- One of two folding blades on a drone rotor that turns clockwise from above.
- Datum: the blade's pivot, 48 mm from the rotor's axis. Tip radius 610 mm from that axis.
- The pivot turns on a steel bush, 16 mm outside and 11.5 mm long. The blade sits between two 1 mm washers, 25 mm across, in a gap of 14 mm.
- Hover: 235 N from the pair at 2,600 rpm, with 10.7 N m of torque. Unloaded top speed 4,000 rpm.
- The blade finds its own line when spinning and trails by hand for transport.
- Grain dust, rain and sun.
- Needed: 12,000 a year, as alike in weight as possible.

Carbon blades would be lighter, but 12,000 alike pieces a year call for a mould. I use PA6-GF30.

The pull decides the root. About 0.17 kg at 0.277 m and 272 rad/s gives 3.5 kN. The neck, 50 mm wide and 6.5 mm thick, has roughly 220 mm² of section, so 16 MPa in hover and about 38 at 4,000 rpm, before bending.

To lessen bending, the inner part of the blade rises gently. Lift and pull together would have it rise more: 118 N to 3.5 kN is about 2 degrees, while the sections' centroids climb barely 2 mm from the neck to 260 mm out, or 0.4 degrees. The plastic must bend through the other 1.5 degrees or so. With 6 GPa and a second moment of 540 mm⁴ at the neck, the moment is 0.026 x √(6,000 x 540 x 3,500), or 2.8 N m. That adds about 16 MPa, so the neck carries roughly 30 MPa in hover, against some 100 that damp PA6-GF30 bears.

The chord grows to 88 mm and tapers to 20 at the tip. Pitch peaks at 17 degrees and falls to 7, because the outer part moves faster. Both edges end in a land about 1 mm thick, which the plastic can fill.

The eye is 46 mm across and 12 mm thick only round the bush, thinner outside it. It is reamed to 15.9 mm, so the bush presses in by 0.1.

The part in build123d (millimetres):

```python
"""Blade CW."""

import math
from functools import cache
from build123d import *

CUT = Mode.SUBTRACT
HERE = Location()
SIDE = Location(Plane.XZ)  # sketch in x and z, depth toward -y
END = Location(Plane.YZ)  # sketch in y and z, depth toward +x
BOTH = (-1, 1)


def tan(a):
    return math.tan(math.radians(a))


def spot(place, *p):
    return (place * Pos(*p)).position


def way(place, *v):
    return spot(place, *v) - place.position


def rect(x0, x1, y0, y1, r=0):
    return [(x0, y0, r), (x1, y0, r), (x1, y1, r), (x0, y1, r)]


ROOT_D = 46
ROOT_WEB = 6.2
ROOT_HUB_D = 23.2
ROOT_T = 12
ROOT_FLAT = -22.4
EYE_CORED, EYE_REAMED = 15.7, 15.9  # the bush presses in by 0.1
BLADE_ROWS = [  # from the pivot, leading edge, chord, thickness, pitch angle, height of the leading edge
    (3, 20.5, 41, 5.4, 0, -0.5), (22, 21.5, 50, 6.5, 1, -0.15), (55, 24, 62, 6.5, 12, 5.4), (105, 31, 83, 6.5, 17, 11), (165, 33, 88, 6.2, 15, 10.5),
    (260, 29, 77, 4.9, 12, 8.5), (370, 23, 61, 3.9, 10, 4.5), (470, 17, 47, 3.1, 9, -2), (530, 11, 35, 2.6, 8, -11.5), (562, 3, 20, 2.2, 7, -21)]
ROOT_PARTING = BLADE_ROWS[0][-1]


def sketch(points):
    """A face through the corners; a third number rounds that corner."""
    face = Face(Wire.make_polygon([p[:2] for p in points]))
    for x, y, r in (p for p in points if len(p) > 2 and p[2]):
        face = face.fillet_2d(r, [face.vertices().sort_by_distance((x, y, 0))[0]])
    return face


def prism(points, z0, z1, draft=0, on=HERE):
    """The outline at z0, drawn to z1 and narrowing by the draft."""
    solid = Solid.extrude(Pos(0, 0, z0) * sketch(points), (0, 0, z1 - z0))
    if draft:
        sides = [f for f in solid.faces() if abs(f.normal_at().Z) < 1e-6]
        solid = solid.draft(sides, Plane((0, 0, z0), z_dir=(0, 0, z1 - z0)), draft)
    return on * solid


def pad(points, z0, z1, draft=0, on=HERE, mode=Mode.ADD):
    if draft:
        add(prism(points, z0, z1, draft, on), mode=mode)
    else:
        extrude(on * Pos(0, 0, z0) * sketch(points), z1 - z0, dir=way(on, 0, 0, 1), mode=mode)


def turned(profile, on=HERE, mode=Mode.ADD):
    """Revolves (radius, z) corners about z."""
    revolve(on * SIDE * sketch(profile), Axis.Z.located(on), mode=mode)


def bosses(places, d, z0, z1, draft=0, on=HERE, mode=Mode.ADD):
    """Round bosses, or cored holes, d across at z0 and narrowing toward z1."""
    h, planes = abs(z1 - z0), [Plane((x, y, z0), z_dir=(0, 0, z1 - z0)) for x, y in places]
    add([on * (Solid.make_cone(d / 2, d / 2 - h * tan(draft), h, p) if draft else Solid.make_cylinder(d / 2, h, p)) for p in planes], mode=mode)


def boss(d, z0, z1, draft=0, on=HERE, mode=Mode.ADD):
    bosses([(0, 0)], d, z0, z1, draft, on, mode)


def blade_plane(x, lead, pitch, height):
    """A section's place: origin on the leading edge, x forward along the chord."""
    return Pos(x, lead, height) * Rot(pitch, 0, 0) * END


def aerofoil(x, lead, chord, thick, pitch, height):
    """Both edges end in a land that a mould can fill."""
    shape = [(0, 0), (0.08, 0.62), (0.3, 1), (0.65, 0.68), (1, 0)]
    top, under = ([Vector(-0.4 - (chord - 0.8) * u, s * (0.5 + (thick - 1) * share * v)) for u, v in shape] for s, share in ((1, 0.6), (-1, 0.4)))
    edges = [Edge.make_spline(p, parameters=[0, 0.15, 0.38, 0.7, 1]) for p in (top, under)]
    edges += [Edge.make_line(p[k], tip) for p in (top, under) for k, tip in ((0, (0, 0)), (-1, (-chord, 0)))]
    return blade_plane(x, lead, pitch, height) * Face(Wire(edges))


@cache
def make_blade_ccw(moulded=False):
    with BuildPart() as blade:
        loft([aerofoil(*row) for row in BLADE_ROWS])
        bore, hub, r = (EYE_CORED if moulded else EYE_REAMED) / 2, ROOT_HUB_D / 2, ROOT_D / 2
        half = [(bore, ROOT_T / 2), (hub - 0.3, ROOT_T / 2), (hub, ROOT_WEB / 2, 0.8), (r - 0.3, ROOT_WEB / 2)]
        turned([*[(x, -z, *more) for x, z, *more in half], (r, ROOT_PARTING), *half[::-1]])
        boss(2 * bore, -ROOT_T, ROOT_T, mode=CUT)
        for s in BOTH:
            pad(rect(-ROOT_D, ROOT_FLAT, -9, 9), ROOT_PARTING, s * ROOT_T, -0.6, mode=CUT)
    return blade.part


moulded = False
part = make_blade_ccw(moulded)
about = Plane.XZ

with BuildPart() as twin:
    mirror(part, about)

result = twin.part
```
